- Carries a quadcopter's rotor; folds 111°. 3,000 yearly.
- Datum: hinge axis at knuckle top; x toward rotor, z up.
- Hinge: 11.95 journals between frame faces z -15 and 2.5; bonded collar, bore 16.2, z -15 to -11.8. Sliding cam: eight 1.6 keys, first at -4°, 13.7 across, down to z -5.9.
- Frame stop: flat 4 from axis, z 0.2–2.5, at 209° open, 98° folded.
- Pod rim centre (173.7, 0, -19); axis leans 6.9° to +x, 8.3° to +y.
- Motor: foot 24.4 across, 5 below rim; pilot 11.9; four M3 on 19, first at 20°; bell 35.
- Below rim: light board 29.4, at 14–15; leg flange 29.7, at 15–16.5, screws at radius 12, 65° and 245°; outboard lamp, 10 down.
- Underside strip: screws at x 37, 86, 134.
- Leads: three 1.5, twin 1.1, one 0.8; exit toward -y.
- 13 N thrust, 0.24 N m; rain, -20 to 50 °C.

Thrust bends the root with 13 × 0.174 = 2.3 N m, and the leads must pass that same place. I mould the arm in glass-filled nylon as a channel open below, with 1.4 mm walls. The strip closes it once the leads are in.

The beam is 17 mm deep near the root and 13.6 mm at the pod. The neck is only about 11 mm deep, so its walls are nearly 5 mm thick on each side of a 5.8 mm hollow, and they taper out inside the beam by x 28. A notch on the -y side lets the leads out. In simple bending the stress there is 2,130 × 6.3 / 670 = 20 MPa.

The pod leans, but its pockets are drawn along the hinge axis, so the mould's two halves form them; slides form the openings in the arm's sides. The motor's and leg's holes follow the leaning axis, so they are drilled in a jig. The knuckle is reamed to 12 mm, and a raised sector on its top forms both stops.

The part in build123d (millimetres):

```python
"""Front left arm."""

import math
from types import SimpleNamespace
from build123d import *

SIDES = (1, -1)
UP = (0, 0, 1)
DOWN = (0, 0, -1)
FORE = (0, -1, 0)
WALL = 1.5
DRAFT = 1
SLIDE_DRAFT = 0.6
SHUT_OFF = 3
CORNER_R = 0.8
ROOT_R = 0.5
PILOT = 1.75
BOSS_D = 4.6
PITCH_OF = {1.6: 0.35, 2: 0.4, 3: 0.5}
LAMP_BOARD_T = 1
FRONT = SimpleNamespace(
    hinge=(43, -72, 106), pod=(195, -156, 87), lean=(10, 4), fold=111, stow=(4, 90), leg_lean=10, leg_clock=155, leg_top=18.5, rib_angle=40, seam=25,
    rows=[(6.9, 7.5, -0.3, -4.7, -10.6), (15, 7.7, -0.5, -5.2, -11.4), (23, 8, -1.2, -6.6, -18.3), (156, 7.5, -20.6, -24.8, -34.2)])
REAR = SimpleNamespace(
    hinge=(48.5, 37, 49), pod=(175, 156, 48), lean=(7, 0), fold=-127, stow=(0, 91), leg_lean=0, leg_clock=180, leg_top=14, rib_angle=28, seam=44.5,
    rows=[(6.9, 7.5, -0.3, -4.7, -10.6), (17, 7.7, -0.3, -5, -11), (27, 8, -0.5, -5.6, -18), (156, 7.5, -4.7, -8.6, -17.6)])
ARM_WALL = 1.4
STRIP_T = 1.2
STRIP_SCREWS = (37, 86, 134)
NECK_T, NOTCH_DROP = 4.7, 6.6  # under the knuckle's top: the neck's hollow and its notch
NECK_HALF, NECK_RUN_OUT = 2.9, (28, 7)  # half the hollow's width, and how far from the hinge and from the middle the neck's thick walls run out
ARM_VENT = (139, 153)
ARM_SLOTS = (142.5, 149.5)
REAR_PANEL = (82, 110)
POD_BLEND = [(153.2, 0, 0), (155.5, 0.3, 0.45), (157.3, 0.95, 1.5), (161, 3, 1.5)]  # from the hinge: how far the beam swells sideways and upward into the pod
POD_D = 35
POD_DEPTH = 18.4
POD_CHAMFER = 3
LAMP_Z = -10
WEB_Z = (-7, -5)
FLANGE_Z = (-16.5, -15)
LEG_SCREW_R = 12
LEAD_R = 13.4
KNUCKLE_R, KNUCKLE_H, KNUCKLE_BORE, TUBE_R, COLLAR_H, STOP_H, STOP_X = 10.5, 15, 12, 8.3, 3.2, 2.5, 4
CAM_KEYWAY = (0.88, 7)
KEYWAY_DEPTH = 6.1
KEY_ANGLES = [22.5 + 45 * k for k in range(4)]
STATOR_BORE = 12
MOTOR_PCD = 19
CUT = Mode.SUBTRACT
ALONG_X = Plane.YZ  # sketches in (y, z)
ALONG_Y = Plane((0, 0, 0), x_dir=(1, 0, 0), z_dir=FORE)  # sketches in (x, z); heights run toward -y


def tan(degrees):
    return math.tan(math.radians(degrees))


def polar(r, degrees):
    return r * math.cos(math.radians(degrees)), r * math.sin(math.radians(degrees))


def circle_of(count, r, start=0):
    return [polar(r, start + 360 * k / count) for k in range(count)]


def both(half):
    """A whole outline from its half on +x."""
    return [*half, *((-p[0], *p[1:]) for p in reversed(half))]


def oblong(x0, x1, y0, y1):
    return [(x0, y0), (x1, y0), (x1, y1), (x0, y1)]


def corners(x, y):
    return oblong(-x, x, -y, y)


def neighbours(points):
    return zip(points[-1:] + points[:-1], points, points[1:] + points[:1])


def inset(points, by):
    """The outline moved inward in its first two coordinates."""
    turn = math.copysign(1, sum(a[0] * b[1] - b[0] * a[1] for a, b, _ in neighbours(points)))
    moved = []
    for a, b, c in neighbours(points):
        u, v = (Vector(p[1] - q[1], q[0] - p[0]).normalized() * turn for p, q in ((a, b), (b, c)))
        step = (u + v) * (by / (1 + u.dot(v)))
        moved.append((b[0] + step.X, b[1] + step.Y, *b[2:]))
    return moved


def edges_through(points, r=0):
    """The edges of a closed outline through points in space, with corners of radius r (one for all, or one each)."""
    bends = []
    for (a, b, c), radius in zip(neighbours([Vector(p) for p in points]), r if isinstance(r, list) else [r] * len(points)):
        u, v = (a - b).normalized(), (c - b).normalized()
        half = math.radians(u.get_angle(v)) / 2
        reach = min(radius / math.tan(half), 0.48 * (a - b).length, 0.48 * (c - b).length)
        bends.append((b + u * reach, b + (u + v).normalized() * reach * (1 - math.sin(half)) / math.cos(half), b + v * reach) if radius else (b,))
    edges = []
    for _, bend, following in neighbours(bends):
        edges += [Edge.make_three_point_arc(*bend)] if len(bend) == 3 else []
        edges.append(Edge.make_line(bend[-1], following[0]))
    return edges


def outline(points, r=0):
    return Wire(edges_through(points, r))


def level(points, z):
    return [(x, y, z) for x, y in points]


def facet(a, b):
    """The ruled face between two edges: a true plane where they lie in one."""
    p, q, u, v = a @ 0, a @ 1, b @ 1, b @ 0
    flat = a.geom_type == GeomType.LINE and abs((q - p).cross(v - p).normalized().dot(u - p)) < 1e-8
    return Face(Wire.make_polygon([p, q, u, v])) if flat else Face.make_surface_from_curves(a, b)


def lofted(outlines, r=0, plane=Plane.XY):
    """A ruled loft through outlines that have the same number of corners."""
    rings = [edges_through(points, r) for points in outlines]
    sides = [facet(a, b) for below, above in zip(rings, rings[1:]) for a, b in zip(below, above)]
    return plane * Solid(Shell([Face(Wire(rings[0])), *sides, Face(Wire(rings[-1]))]))


def slab(points, z0, z1, draft=0, r=0, plane=Plane.XY):
    """The outline at z0, extruded to z1; it narrows by the draft on the way."""
    if not draft:
        return plane * Solid.extrude(Face(outline(level(points, z0), r)), (0, 0, z1 - z0))
    return lofted([level(points, z0), level(inset(points, abs(z1 - z0) * tan(draft)), z1)], r, plane)


def slab_y(points, y0, y1, draft=0, r=0):
    return slab(points, -y0, -y1, draft, r, ALONG_Y)


def slab_x(points, x0, x1, draft=0, r=0):
    return slab(points, x0, x1, draft, r, ALONG_X)


def block(x0, x1, y0, y1, z0, z1):
    return slab(oblong(x0, x1, y0, y1), z0, z1)


def peg(at, way, d, length, draft=0):
    """A round peg or hole, d across at its start; it narrows by the draft, or widens by a negative one."""
    plane = Plane(at, z_dir=way)
    return Solid.make_cone(d / 2, d / 2 - length * tan(draft), length, plane) if draft else Solid.make_cylinder(d / 2, length, plane)


def turned(profile):
    """A solid of revolution about z, from (radius, z) points."""
    return Solid.revolve(Face(outline([(r, 0, z) for r, z in profile])), 360, Axis.Z)


def sector(r0, r1, a0, a1, z):
    inner, outer = ([(*polar(r, a), z) for a in (a0, (a0 + a1) / 2, a1)] for r in (r0, r1))
    return Wire([Edge.make_three_point_arc(*outer), Edge.make_line(outer[2], inner[2]), Edge.make_three_point_arc(*inner[::-1]), Edge.make_line(inner[0], outer[0])])


def faces_at(shape, edges):
    """For each of the edges, the shape's faces that meet there, each with the edge as it runs round that face."""
    sides = {edge: [] for edge in edges}
    for face in shape.faces():
        for edge in (edge for edge in face.edges() if edge in sides):
            sides[edge].append((face, edge))
    return {edge: pair for edge, pair in sides.items() if len(pair) == 2}


def inside_corners(shape, *features):
    """The shape's sharp inside corners that lie on or in one of the features."""
    def within(point, feature, box):
        return all(low - 0.01 < v < high + 0.01 for low, v, high in zip(box.min, point, box.max)) and feature.is_inside(point, 1e-3)

    boxes = [feature.bounding_box(optimal=False) for feature in features]
    near = [edge for edge in shape.edges() if any(within(edge @ 0.5, *pair) for pair in zip(features, boxes))]
    return ShapeList(edge for edge, ((a, way), (b, _)) in faces_at(shape, near).items() if a.normal_at(way @ 0.5).cross(b.normal_at(way @ 0.5)).dot(way % 0.5) < -0.45)


def rounded(room, mouth, r=CORNER_R):
    """A room with all its edges rounded but those of its mouth."""
    open_face = room.faces().sort_by(Axis((0, 0, 0), mouth))[-1]
    sharp = [edge for edge, ((a, _), (b, _)) in faces_at(room, room.edges()).items() if open_face not in (a, b) and a.normal_at(edge @ 0.5).get_angle(b.normal_at(edge @ 0.5)) > 10]
    return room.fillet(r, sharp)


def add_rooted(features, r=ROOT_R):
    """Adds ribs or bosses, and rounds their roots."""
    add(features)
    fillet(inside_corners(solid(), *features), r)


def screw_bosses(*groups, root=ROOT_R):
    """Adds bosses with pilot holes. A group is: seats, the way from a seat into its boss, the boss's height and the hole's depth."""
    bosses = [peg(at, way, BOSS_D, height, -DRAFT) for seats, way, height, _ in groups for at in seats]
    add_rooted(bosses, root) if root else add(bosses)
    add([peg(at, way, PILOT + 0.05, depth, SLIDE_DRAFT) for seats, way, _, depth in groups for at in seats if depth], mode=CUT)


def bore(at, way, d, depth, finish="drill", blind=False):
    """A hole that is drilled, reamed or tapped after moulding or casting; it starts on the face at `at`."""
    return SimpleNamespace(at=Vector(at), way=Vector(way), d=d, depth=depth, finish=finish, blind=blind, drill=round(d - PITCH_OF[d], 2) if finish == "tap" else d,
                           run_out=3 * PITCH_OF[d] if finish == "tap" else 0)


def drill_holes(holes):
    cuts = [peg(h.at - h.way * 0.3, h.way, h.d, h.depth + (0.3 if h.blind else 0.8)) for h in holes]
    cuts += [facing(h.at, h.way) * turned([(0, 0), (h.drill / 2, 0), (h.drill / 2, h.depth + h.run_out), (0, h.depth + h.run_out + 0.3 * h.drill)]) for h in holes if h.blind]
    add(cuts, mode=CUT)


def between(rows, x):
    """The row at x, on straight lines through the rows."""
    a, b = next(((a, b) for a, b in zip(rows, rows[1:]) if x <= b[0]), rows[-2:])
    return [p + (q - p) * (x - a[0]) / (b[0] - a[0]) for p, q in zip(a, b)]


def facing(at, way, x_dir=None):
    return Plane(at, x_dir=x_dir, z_dir=way).location


def frames(arm, side=1):
    """The places of an arm's motor (on the pod's rim) and of its knuckle (on top); x runs outward along the arm in both."""
    hinge, pod = (Vector(side * p[0], p[1], p[2]) for p in (arm.hinge, arm.pod))
    axis, run = Vector(side * tan(arm.lean[0]), tan(arm.lean[1]), 1).normalized(), pod - hinge
    return facing(pod, axis, run - axis * run.dot(axis)), facing(hinge, UP, (run.X, run.Y, 0))


def pod_place(arm):
    """The left motor's frame, seen from its knuckle."""
    motor, knuckle = frames(arm)
    return knuckle.inverse() * motor


def heading(arm):
    return math.degrees(math.atan2(arm.pod[1] - arm.hinge[1], arm.pod[0] - arm.hinge[0]))


def station(arm, s):
    """The beam at s from the hinge: s, half width, top, crease and bottom."""
    return between(arm.rows, s)


def beam(arm, stations, wall=0, blend=()):
    """The beam with its chamfered back, or the channel inside it, which is open below."""
    sections = []
    for s, wider, higher in [*((s, 0, 0) for s in stations), *blend]:
        _, half, top, crease, bottom = station(arm, s)
        half, top, crease = half + wider, top + higher, crease + higher
        right = [(half - wall, bottom - 4 * bool(wall)), (half - wall - 0.3, crease - 0.3 * wall), (half - 2.9 - 0.6 * wall, top - wall)]
        sections.append([(s, y, z) for y, z in both(right)])
    return lofted(sections, [0, 3 - wall, 1.8 - wall / 2, 1.8 - wall / 2, 3 - wall, 0])


def channel(arm, wall=ARM_WALL):
    """The hollow of the beam and of its neck, and the notch on the trailing side where the leads leave."""
    trail, grow, (neck_end, *_, end) = -math.copysign(1, arm.fold), ARM_WALL - wall, (row[0] for row in arm.rows[1:])
    arch = [(TUBE_R - 0.85, -14), (12.65, -14), (12.2, -NOTCH_DROP), (TUBE_R - 0.4, -NOTCH_DROP)]
    neck_wall = slab(oblong(0, neck_end - 0.2 - grow, -20, 20), -20, 1, -DRAFT)
    run_out = slab([(neck_end - 1, NECK_HALF + 0.3 + grow), (NECK_RUN_OUT[0], NECK_RUN_OUT[1] + grow), (NECK_RUN_OUT[0], 20), (neck_end - 1, 20)], -20, 1, -DRAFT)
    pod_wall = slab(oblong(end + 0.4 + grow, end + 20, -20, 20), -45, 1, -DRAFT) & pod_place(arm) * block(-30, 30, -30, 30, WEB_Z[0] + grow, 9)
    return [beam(arm, (neck_end - 1, arm.rows[2][0], end + 4.5), wall).cut(neck_wall, run_out, run_out.mirror(Plane.XZ), pod_wall),
            rounded(slab(oblong(TUBE_R + 0.4 - grow, neck_end + 1, -NECK_HALF - grow, NECK_HALF + grow), grow - NECK_T, -20, -DRAFT, 1), DOWN, ROOT_R),
            slab_y(arch, trail * 2, trail * 12, r=[0, 0, 2, 2]) & slab(corners(20, 9), 0, -20, -SHUT_OFF)]


def knuckle(arm):
    """The solids that make the knuckle, and those that hollow it."""
    lead, middle = math.copysign(1, arm.fold), -heading(arm) - arm.fold / 2
    stop = peg((0, 0, 0), UP, 2 * KNUCKLE_R - 0.2, STOP_H - 0.2)
    for angle, back in ((middle - arm.fold / 2, STOP_X), (middle + arm.fold / 2, STOP_X), (middle, 0)):
        stop &= Rot(0, 0, angle) * block(-back, 20, -20, 20, -1, 5)
    band = Solid.make_loft([sector(TUBE_R - 1, r, *sorted((0, lead * reach)), z) for r, reach, z in ((KNUCKLE_R - 0.55, 165, -2), (KNUCKLE_R - 0.7, 163, COLLAR_H + 0.6 - KNUCKLE_H))], ruled=True)
    neck = peg((0, 0, -1), DOWN, 2 * KNUCKLE_R - 0.1, 12, DRAFT) & slab(oblong(2, 12, -7.7, 7.7), -1, arm.rows[0][4] + 0.1, DRAFT)
    solids = [peg((0, 0, 0), DOWN, 2 * KNUCKLE_R, 2.9), neck, peg((0, 0, -2), DOWN, 2 * TUBE_R, KNUCKLE_H - 2, DRAFT), band, stop]
    hollows = [peg((0, 0, -KNUCKLE_H), UP, KNUCKLE_BORE - 0.8, KNUCKLE_H + STOP_H, -SLIDE_DRAFT), *(Rot(0, 0, middle + turn) * slab(corners(*CAM_KEYWAY), -KEYWAY_DEPTH, STOP_H, -SLIDE_DRAFT) for turn in KEY_ANGLES)]
    return solids, hollows


def leg_screws(arm):
    return circle_of(2, LEG_SCREW_R, arm.leg_clock + 90)


def motor_screws(arm):
    return circle_of(4, MOTOR_PCD / 2, arm.leg_clock + 45)


def strip_seats(arm):
    return [(s, 0, station(arm, s)[4] + 2.3 + STRIP_T) for s in STRIP_SCREWS]


def pod_rooms(arm, grow=0):
    """The pockets over and under the web. They lean, so that they draw along the hinge's axis and not the motor's."""
    pod = pod_place(arm)
    pull = Plane(pod.inverse()).z_dir
    drift, r = Vector(pull.X, pull.Y) / pull.Z, POD_D / 2 - WALL + grow
    def circle(z, mouth):
        depth = z - mouth
        return Wire.make_circle(r - abs(depth) * (drift.length / 2 + tan(DRAFT)), Plane(drift * depth / 2 + Vector(0, 0, z)))
    return [pod * Solid.make_loft([circle(mouth, mouth), circle(floor, mouth)], ruled=True) for mouth, floor in ((0.5, WEB_Z[1] - grow), (-POD_DEPTH - 0.5, WEB_Z[0] + grow))]


def lamp_window(arm, reach=2):
    x, y, z = (pod_place(arm) * Pos(POD_D / 2, 0, LAMP_Z)).position
    return slab_x(oblong(y - 2.2, y + 2.2, z - 2.4, z + 2.4), x - 4.5, x + reach, r=1.5)


def arm_vents(arm, reach=9):
    """A recess with two air slots in the flank that faces forward, next to the pod. A rear arm has a sunk panel there too."""
    def patch(s0, s1, margin):
        return [(s, station(arm, s)[row] + rise) for s, row, rise in ((s0, 4, 1.4 + margin), (s1, 4, 1.4 + margin), (s1, 3, -0.6 - margin), (s0, 3, -0.6 - margin))]
    recesses = [slab_y(patch(*span, 0), -reach, 0.4 - station(arm, span[1])[1], r=1) for span in ([ARM_VENT, REAR_PANEL] if arm is REAR else [ARM_VENT])]
    return [slab_y(patch(s - 1.1, s + 1.1, 0.8), -reach, -5.6, r=0.6) for s in ARM_SLOTS] + recesses


def pod_ribs(arm):
    """They back the light board, so that the leg's flange bears all round."""
    pod, seat = pod_place(arm), FLANGE_Z[1] + LAMP_BOARD_T
    over_board = pod * peg((0, 0, seat), UP, POD_D - 1, WEB_Z[0] - seat + 0.5)
    angles = [turn + s * arm.rib_angle for turn in (0, 180) for s in SIDES]
    return [Location((pod * Pos(*polar(LEAD_R, a), seat)).position, (0, 0, a)) * slab(oblong(0, 6, -0.8, 0.8), -2, 10, -DRAFT) & over_board for a in angles]


def arm_holes(arm, side=1):
    """Drilled in one jig: the motor's pilot, its four screws and the leg's two, and the knuckle's reamed bore."""
    motor, knuckle = frames(arm, side)
    pod = Plane(knuckle.inverse() * motor)
    holes = [((0, 0, WEB_Z[0]), STATOR_BORE, 2, False), *(((x, y, WEB_Z[0]), 3.3, 2, False) for x, y in motor_screws(arm)), *(((x, y, FLANGE_Z[1] + LAMP_BOARD_T), PILOT, 7.4, True) for x, y in leg_screws(arm))]
    return [bore(pod.from_local_coords((x, side * y, z)), pod.z_dir, d, depth, blind=blind) for (x, y, z), d, depth, blind in holes] + [
        bore((0, 0, -KNUCKLE_H), UP, KNUCKLE_BORE, KNUCKLE_H + STOP_H, "ream")]


arm = FRONT
side = 1
drilled = True

pod, r = pod_place(arm), POD_D / 2
solids, hollows = knuckle(arm)
with BuildPart() as part:
    add([pod * turned([(0, 0), (r, 0), (r, POD_CHAMFER - POD_DEPTH), (r - 0.65, -POD_DEPTH), (0, -POD_DEPTH)]), beam(arm, [row[0] for row in arm.rows[:3]], blend=POD_BLEND), *solids])
    seam = beam(arm, (arm.seam - 0.3, arm.seam + 0.3), -0.5) - beam(arm, (arm.seam - 1, arm.seam + 1), 0.25)
    add([*channel(arm), *(rounded(room, way * Plane(pod).z_dir) for room, way in zip(pod_rooms(arm), SIDES)), *hollows, seam], mode=CUT)
    # ribs and bosses for the leg, and bosses for the closing strip
    add(pod_ribs(arm))
    screw_bosses(*(([at], UP, (height := station(arm, at[0])[2] - at[2] - 0.8), height - 0.8) for at in strip_seats(arm)))
    for x, y in leg_screws(arm):
        seat = Plane(pod * Pos(x, y, FLANGE_Z[1] + LAMP_BOARD_T))
        ends = [Wire.make_circle(d / 2, Plane(seat.origin + seat.z_dir * rise / 2 + Vector(0, 0, rise / 2), seat.x_dir, seat.z_dir)) for d, rise in ((BOSS_D - 0.6, 0), (BOSS_D + 1.2, 7.6))]
        add(Solid.make_loft(ends, ruled=True))
    lead_slot = Pos((pod * Pos(-LEAD_R, 0, sum(WEB_Z) / 2)).position) * slab(corners(1.45, 2.8), 2.6, -2.6, r=1.2)
    add([lead_slot, peg((pod * Pos(0, 0, WEB_Z[1] + 3)).position, DOWN, STATOR_BORE - 3, 8), lamp_window(arm), *arm_vents(arm)], mode=CUT)
    if side < 0:
        mirror(about=Plane.XZ, mode=Mode.REPLACE)
    if drilled:
        drill_holes(arm_holes(arm, side))

result = part.part
```
